- Job: wall off the rear of the trough in which a welding robot's guide rails lie, against spatter and dust.
- Datum: middle of the bed's length, on its top. The bed is 2200 mm long.
- Behind the guard stands a steel bar, 1900 mm long and 121 mm high. Its front face has eight M5 threads, 70 mm up, at 250 mm pitch about the middle.
- At both ends, guards across the trough offer M4 threads 1088 mm from the middle, at heights of 40, 87 and 134 mm.
- A moving plate passes over it, 154 mm above the bed. Other moving parts stay 15 mm in front of the bar up to a height of 98 mm, and 40 mm above that.
- It comes off for service. 60 a year.

With a bar behind most of its height, this guard needs little stiffness of its own. I make it of 2 mm DC01 sheet, laser-cut, folded once and powder coated.

It is 150 mm high, which leaves 4 mm under the passing plate. The top 29 mm stands free above the bar, so a 13 mm lip is folded forward there. The lip stiffens the edge, turns spatter away from the rails and stays 27 mm clear of the column.

The end screws on the bar are 1750 mm apart, and hole errors add up over that length. The eight holes are therefore slots of 7.5 x 5.5 mm along the bed, giving an M5 screw 1.25 mm each way, while its 9.5 mm head still bears on both sides of the slot. The six corner holes are plain, 4.5 mm.

The model, in CadQuery:

```python
"""Rear guard."""

import cadquery as cq


def row(count, pitch, middle=0):
    return [middle + (k - (count - 1) / 2) * pitch for k in range(count)]


def pair(half, middle=0):
    return (middle - half, middle + half)


def grid(first, second):
    return [(a, b) for a in first for b in second]


CLEAR = {3: 3.4, 4: 4.5, 5: 5.5, 6: 6.6, 8: 9, 10: 11, 12: 13.5, 16: 17.5}
BED_L = 2200
GUARD_H = 150
GUARD_T = 2
GUARD_LIP = 13
REAR_GUARD_BOLTS = grid(row(8, 250), [70])
GUARD_SLOT = 7.5  # along the bed, under the screws' heads
CORNER_BOLT, CORNER_ZS = 12, (40, 87, 134)

bolts = REAR_GUARD_BOLTS

# Bent sheet: an upright with a lip along its top
part = (
    cq.Workplane("YZ", origin=(-BED_L / 2, 0, 0))
    .polyline([
        (0, 0),
        (GUARD_T, 0),
        (GUARD_T, GUARD_H - GUARD_T),
        (GUARD_LIP, GUARD_H - GUARD_T),
        (GUARD_LIP, GUARD_H),
        (0, GUARD_H),
    ])
    .close()
    .extrude(BED_L)
)
part = part.edges("|X and <Y and >Z").fillet(2 * GUARD_T)
part = part.edges(cq.selectors.NearestToPointSelector((0, GUARD_T, GUARD_H - GUARD_T))).fillet(GUARD_T)

# Bolt slots and corner holes through the upright
part = (
    part.copyWorkplane(cq.Workplane("XZ"))
    .pushPoints(bolts)
    .slot2D(GUARD_SLOT, CLEAR[5])
    .cutBlind(-GUARD_T)
    .copyWorkplane(cq.Workplane("XZ"))
    .pushPoints(grid(pair(BED_L / 2 - CORNER_BOLT), CORNER_ZS))
    .circle(CLEAR[4] / 2)
    .cutBlind(-GUARD_T)
)

result = part
```
